On one side of a robot's elbow a reducer carries the joint. On the other, your part holds a ball bearing in line with it.

z = 0 is the outer face of the fixed arm, a sunk spot face of Ø81, outward positive. The arm has a Ø66 bore, 6 mm deep, and six M3 threads on a 74 mm circle; they take 1.4 N m. The bearing is 50 × 65 × 7, with its outer face at z −7. Its outer ring is pressed into the turning elbow, against a shoulder at z −14. The inner ring must be free to slide when the castings warm up, but must not wander off.

The reducer sets the joint's axis, and the Ø66 bore may miss it by up to 0.1 mm. Radial load reaches 500 N in a hard stop. A cable bundle 20 mm across passes through the middle and needs at least 35 mm. 300 a year.

Two things conflict: the arm's bore locates the part, yet the reducer decides where the axis is. So the spigot is Ø65.8 in the Ø66 bore. The part finds its place on the bearing first, and then the screws clamp it there. Six M3 screws at about 2.4 kN hold 6 × 2.4 × 0.15 = 2.2 kN by friction, four times the load.

It is turned from 6061-T6. The journal is Ø49.98, so the inner ring slides. A shoulder stands 0.5 mm outside the ring and keeps it from creeping outward. Inward, off the journal's free end, it can't go either: the elbow's shoulder holds the outer ring, and the balls hold the inner one.

The bore is 42 mm with a wide chamfer at the cable's way in, which leaves a 4 mm journal wall. With 500 N at 10.5 mm from the flange, the bending stress is under 1 MPa. The flange is Ø80 and 3 mm thick.

The model, in FreeCAD:

```python
"""J3 hub."""

from math import cos, radians, sin
import FreeCAD as App
import Part
from FreeCAD import Vector

LEAD_IN = 0.4
FLOAT = 0.02
SELF_CENTRE = 0.2  # play of the hub's spigot in the arm's bore: the hub finds the reducer's axis before its screws are tightened
CLEAR = {3: 3.4}


def circle_of(d, count, start=0.0):
    return [(d / 2 * cos(a), d / 2 * sin(a)) for a in (radians(start + 360 * k / count) for k in range(count))]


def chamfered(profile):
    """A profile's (diameter, z) points; a third value chamfers that corner."""
    points = []
    for before, here, after in zip(profile[-1:] + profile[:-1], profile, profile[1:] + profile[:1]):
        p, a, b = (Vector(q[0] / 2, 0, q[1]) for q in (here, before, after))
        points += [p + (q - p).normalize() * here[2] for q in (a, b)] if len(here) > 2 else [p]
    return [(2 * p.x, p.z) for p in points]


def lathe(profile):
    """Revolves a profile about z."""
    points = [Vector(d / 2, 0, z) for d, z in chamfered(profile)]
    outline = Part.makePolygon(points + points[:1])
    return Part.Face(outline).revolve(Vector(0, 0, 0), Vector(0, 0, 1), 360)


HAT_17 = {"ring": 80, "pilot": 66, "ring_circle": 74}

ARM_WEB = 77
BEARING_FACE = 70
J3_BEARING = (50, 65, 7)
HUB_FLANGE = 3


def hub_profile(hat, bearing, web):
    """z = 0 is the flange's seat. The journal slides in the bearing, and its shoulder stands clear of it."""
    d = bearing[0] - FLOAT
    shoulder = BEARING_FACE - web + 0.5
    end = BEARING_FACE - web - bearing[2] - LEAD_IN
    spigot = hat["pilot"] - SELF_CENTRE
    return [
        (d - 8, end, 1),
        (d, end, LEAD_IN),
        (d, shoulder),
        (d + 4, shoulder),
        (d + 4, -5),
        (spigot, -5, LEAD_IN),
        (spigot, 0),
        (hat["ring"], 0),
        (hat["ring"], HUB_FLANGE, 0.3),
        (d - 8, HUB_FLANGE, 3),
    ]


profile = hub_profile(HAT_17, J3_BEARING, ARM_WEB)
hat = HAT_17

part = lathe(profile)
holes = [
    Part.makeCylinder(CLEAR[3] / 2, HUB_FLANGE + 2, Vector(x, y, -1))
    for x, y in circle_of(hat["ring_circle"], 6, 15)
]

result = part.cut(holes)
Part.show(result)
```
